Design the seat for one end of a fixed sheave pin on a crane carriage. The seat stands on a 5 mm mild steel plate in a welded frame and also locates the sheave's bearings endwise.

All distances are from the plate's face, along the pin.
- Pin: 45 mm diameter, does not turn, starts at 1 mm. It must slide in by hand after the frame is painted.
- First bearing: its inner ring starts at 19 mm and must rest against this part. The ring's shoulder is 57 mm across; nothing else of the bearing may be touched.
- The turning hub starts at 14 mm and has a 76 mm opening round the pin.
- Load: 7.3 kN across the pin.
- Need: 80 a year, for indoor use.

It is a round part with a weld at one end and a bearing ring at the other, so I turn it from S235, which welds readily to the plate.

The length is 19 mm, set by the inner ring. The last 6 mm is 55 mm in diameter, which stays within the ring's 57 mm shoulder and clear of the turning hub. The first 13 mm is 70 mm in diameter for a longer weld, and it stops 1 mm short of the hub.

The bore is 45.1 mm, so the pin slides in by hand as long as the bore stays bare. A coat of paint 0.06 mm thick would take 0.12 mm off the bore, more than the 0.1 mm of clearance. So plug the bore and mask the 55 mm end face, where the bearing ring rests, before the frame is painted. The pin sits 18 mm deep, and the pressure is 7,300 / (45 × 18) = 9 MPa. That is low for mild steel with a pin that does not turn, so the bore needs no bush or hardening.

The model, in OpenSCAD:

```openscad
// Sheave boss.

$fn = 96;

BOSS_D = 55;
BOSS_L = 19;
B6209 = [45, 85, 19];

edge = 0.5;
step = 6;
flange_r = (BOSS_D + 15) / 2;
boss_r = BOSS_D / 2;
bore_r = (B6209[0] + 0.1) / 2;

module sheave_boss() {
    rotate_extrude()
        polygon([
            // outside, with a chamfer on each outer corner
            [flange_r - edge, 0],
            [flange_r, edge],
            [flange_r, BOSS_L - step - edge],
            [flange_r - edge, BOSS_L - step],
            [boss_r, BOSS_L - step],
            [boss_r, BOSS_L - edge],
            [boss_r - edge, BOSS_L],
            // bore, chamfered at both ends
            [bore_r + edge, BOSS_L],
            [bore_r, BOSS_L - edge],
            [bore_r, edge],
            [bore_r + edge, 0]
        ]);
}

sheave_boss();
```
